Closes the top of a fuse tube, clamps the fuse link there and carries 100 A into a sprung contact. Datum: the end of the tube's threaded neck.

- Neck: M22 × 1.5, 13 mm long, the last 3 mm relieved, then a 32 mm shoulder. Its bore is 14 mm.
- The link's button, 19 mm across and 2.5 mm thick, lies on the neck's end and must be clamped hard.
- The contact's underside is 8.5 mm beyond the neck's end when closed. It has a 45° conical socket, 18 mm wide at the mouth and 4.5 mm deep. A rivet head stands 1.2 mm up from its floor.
- The contact presses with about 70 N. The cap slides under it sideways at every closing, and must centre itself.
- Gas on the neck's bore: 20 MPa assumed, so 3.1 kN.
- Removed with a spanner for each new link, outdoors. Yearly need: 20,000.

Everything here is round except the spanner's grip, so I turn it from 28 mm hexagon brass bar and silver it for the contact.

The outer end is a 45° cone, 20 mm across at its root and 3.5 mm high. It seats on the socket's flank and centres the cap, and its tip stays 0.8 mm clear of the rivet head. The crown's corners are bevelled 45° to lead under the contact.

The crown is 5 mm thick and presses directly on the button. The skirt ends 1.5 mm short of the shoulder, so tightening always clamps the link and never bottoms on the tube fitting.

A 3 mm relief, 22.6 mm in diameter, gives the thread tool a run-out. About 9 mm of thread engages. The gas thrust of 3.1 kN on roughly 300 mm² of thread gives only 10 MPa of shear.

The model, in FreeCAD:

```python
"""Cap. Z runs from the crown's outer face into the thread; with a link clamped, the neck's end (the brief's datum) is at Z = 7.5."""

import math

import FreeCAD as App
import Part
from FreeCAD import Vector

NECK_D = 22
RELIEF_W = 3
CAP_AF, CAP_L, CAP_CROWN, CAP_CHAMFER, CAP_RELIEF_D, NOSE_H = 28, 19, 5, 4, 22.6, 3.5
SOCKET_D = 9
SOCKET_H = 4.5
CAP_GAP = 1
NOSE_R = SOCKET_D / 2 + SOCKET_H + CAP_GAP

corner = CAP_AF / 2 / math.cos(math.radians(30))
points = [
    Vector(corner * math.cos(math.radians(a)), corner * math.sin(math.radians(a)), 0)
    for a in range(0, 360, 60)
]
hexagon = Part.Face(Part.makePolygon(points + points[:1]))
cap = hexagon.extrude(Vector(0, 0, CAP_L))
cap = cap.common(Part.makeCone(corner - CAP_CHAMFER, corner - CAP_CHAMFER + CAP_L, CAP_L))
cap = cap.fuse(Part.makeCone(NOSE_R - NOSE_H, NOSE_R, NOSE_H, Vector(0, 0, -NOSE_H)))

floor = Vector(0, 0, CAP_CROWN)
cap = cap.cut(Part.makeCylinder(NECK_D / 2, CAP_L, floor))
cap = cap.cut(Part.makeCylinder(CAP_RELIEF_D / 2, RELIEF_W, floor))

result = cap.removeSplitter()
Part.show(result)
```
